- Holds a model tractor's steering column and the motor that turns it, so that their two mitre gears mesh.
- Datum: top of the support plate, midway between two 2 mm pins at x = ±8. y runs to the rear.
- The plate takes M2.5 screws from below at (−7.3, −17.2) and (7.3, −10.6).
- Column tube: 8.96 mm in diameter, leaning back 30 degrees. Its axis leaves the plate at y = 2.1. Its 10.4 mm flange rests 4.6 mm up the axis.
- Motor: square to the column and ahead of it, its axis crossing 11.6 mm up. Its face is 14.3 mm from the column's axis, with a 4 mm boss and two M1.6 holes, 9 mm apart across the tractor and 1.5 mm deep.
- The motor's gear ends 11.1 mm from the column's axis.
- The cowl's slot, at y = 0, is 22.6 mm wide up to 8.6 mm high and 15.2 mm wide above.
- Loads: 30 N sideways, 34.6 mm up the column; 0.04 N m from the motor.
- 2,000 a year.

Mitre gears forgive little error in angle or distance, so one block of 6061 carries both the column's bore and the motor's face. The section is milled from the side, and the raked holes are made in a jig.

Between gear and motor there is 3.2 mm. A web 1.6 mm thick leaves room for the heads of the motor screws, and M1.6 × 3 screws then enter the motor by 1.4 mm, short of the holes' bottoms.

The foot is 5 mm thick and 21.2 mm wide, for a broad stance against the sideways knock. Above 8 mm the bracket narrows to 14 mm, to pass the cowl's slot.

The tube is bonded in a reamed 9 mm bore, with its flange on the raked seat. Because the bore leaves through a level underside, its depth runs from 2 mm at the rear to 7 mm at the front. That is short for a knock of about 1 N m, so the bond needs a test. Inside corners have a 3.3 mm radius for the cutter.

The model, in CadQuery:

```python
"""Steering bracket. Origin: on the underside, between the spring pins."""

import math
import cadquery as cq

PITCHES = {1.6: 0.35, 2: 0.4, 2.5: 0.45, 3: 0.5, 4: 0.7}  # ISO metric coarse
SCREW = 2.5  # the kit's screws are M2.5
RAIL_TOP = 44
PIN_D = 2
MOTOR_WEB = 1.6
MOTOR_SCREWS = 4.5
RAKE = 30
STEER_Z, CROSS_Y = 24, -91.4
TUBE_D = 9
TUBE_SEAT = 30
UPPER_APEX = 37
STEER_MOTOR_FACE = 14.3  # ahead of the column
PLATE_T = 2
PLATE_TOP = RAIL_TOP + PLATE_T
PIN_X, PIN_Y = 8, -80.8
BRACKET_SCREWS = ((-7.3, -98), (7.3, CROSS_Y))
BRACKET_HALF, BRACKET_NECK, BRACKET_STEP = 10.6, 7, 8
SIN, COS = math.sin(math.radians(RAKE)), math.cos(math.radians(RAKE))
COLUMN_WAY, MOTOR_WAY = (0, SIN, COS), (0, -COS, SIN)


def on_bracket(along, ahead=0):
    """The (y, z) of a point along the column and ahead of it."""
    return (
        CROSS_Y - PIN_Y + SIN * along - COS * ahead,
        STEER_Z - PLATE_TOP + COS * along + SIN * ahead,
    )


def drill(d, depth):
    """A drill standing on the origin, its point above the full depth."""
    r = d / 2
    tip = depth + r * math.tan(math.radians(20))
    return (
        cq.Workplane("XZ")
        .polyline([(0, 0), (r, 0), (r, depth), (0, tip)])
        .close()
        .revolve(360, (0, 0), (0, 1))
    )


BRACKET_FRONT, BRACKET_REAR, BRACKET_FOOT = -20.4, 10.6, 5
BRACKET_FILLET = 3.3  # in the inside corners, for the cutter

web = STEER_MOTOR_FACE - MOTOR_WEB
seat_corner = on_bracket(TUBE_SEAT, web)
face_corner = on_bracket(TUBE_SEAT - 1, STEER_MOTOR_FACE)
foot_corner = (-13.5, BRACKET_FOOT)
section = [
    (BRACKET_FRONT, 0),
    (BRACKET_REAR, 0),
    on_bracket(TUBE_SEAT, -7),
    seat_corner,
    on_bracket(UPPER_APEX + 6, web),
    on_bracket(UPPER_APEX + 6, STEER_MOTOR_FACE),
    face_corner,
    foot_corner,
    (BRACKET_FRONT, BRACKET_FOOT),
]
bracket = cq.Workplane("YZ").polyline(section).close().extrude(BRACKET_HALF, both=True)
inside_corners = [
    bracket.edges(cq.selectors.NearestToPointSelector((0, y, z))).val()
    for y, z in (seat_corner, face_corner, foot_corner)
]
bracket = bracket.newObject(inside_corners).fillet(BRACKET_FILLET)

# plan, rounded at the rear
plan = (
    cq.Workplane("XY")
    .box(2 * BRACKET_HALF, BRACKET_REAR - BRACKET_FRONT + 1, 30, centered=(True, False, False))
    .translate((0, BRACKET_FRONT - 1, 0))
    .edges("|Z and >Y")
    .fillet(10)
)
bracket = bracket.intersect(plan)

# steps beside the neck
steps = (
    cq.Workplane("XY", origin=(0, -5, BRACKET_STEP))
    .pushPoints([(s * (BRACKET_NECK + 4), 0) for s in (-1, 1)])
    .rect(8, 40)
    .extrude(30 - BRACKET_STEP)
)
bracket = bracket.cut(steps)

# column tube
tube_seat = cq.Plane(origin=(0, *on_bracket(TUBE_SEAT)), xDir=(1, 0, 0), normal=COLUMN_WAY)
bracket = bracket.cut(cq.Workplane(tube_seat).circle(TUBE_D / 2).extrude(8, both=True))

# motor boss and screws
motor_face = cq.Plane(
    origin=(0, *on_bracket(UPPER_APEX, STEER_MOTOR_FACE)), xDir=(1, 0, 0), normal=MOTOR_WAY
)
motor_holes = (
    cq.Workplane(motor_face)
    .circle(4.2 / 2)
    .pushPoints([(-MOTOR_SCREWS, 0), (MOTOR_SCREWS, 0)])
    .circle(1.8 / 2)
    .extrude(2 * MOTOR_WEB, both=True)
)
bracket = bracket.cut(motor_holes)

# spring pins
for s in (-1, 1):
    bracket = bracket.cut(drill(PIN_D, 4.5).translate((s * PIN_X, 0, 0)))

# Threads are plain; a tapped hole is drilled three pitches deeper
pitch = PITCHES[SCREW]
for x, y in BRACKET_SCREWS:
    core = drill(SCREW - pitch, BRACKET_FOOT + 3 * pitch)
    thread = cq.Workplane("XY").circle(SCREW / 2).extrude(BRACKET_FOOT)
    bracket = bracket.cut(core.union(thread).translate((x, y - PIN_Y, 0)))

result = bracket
```
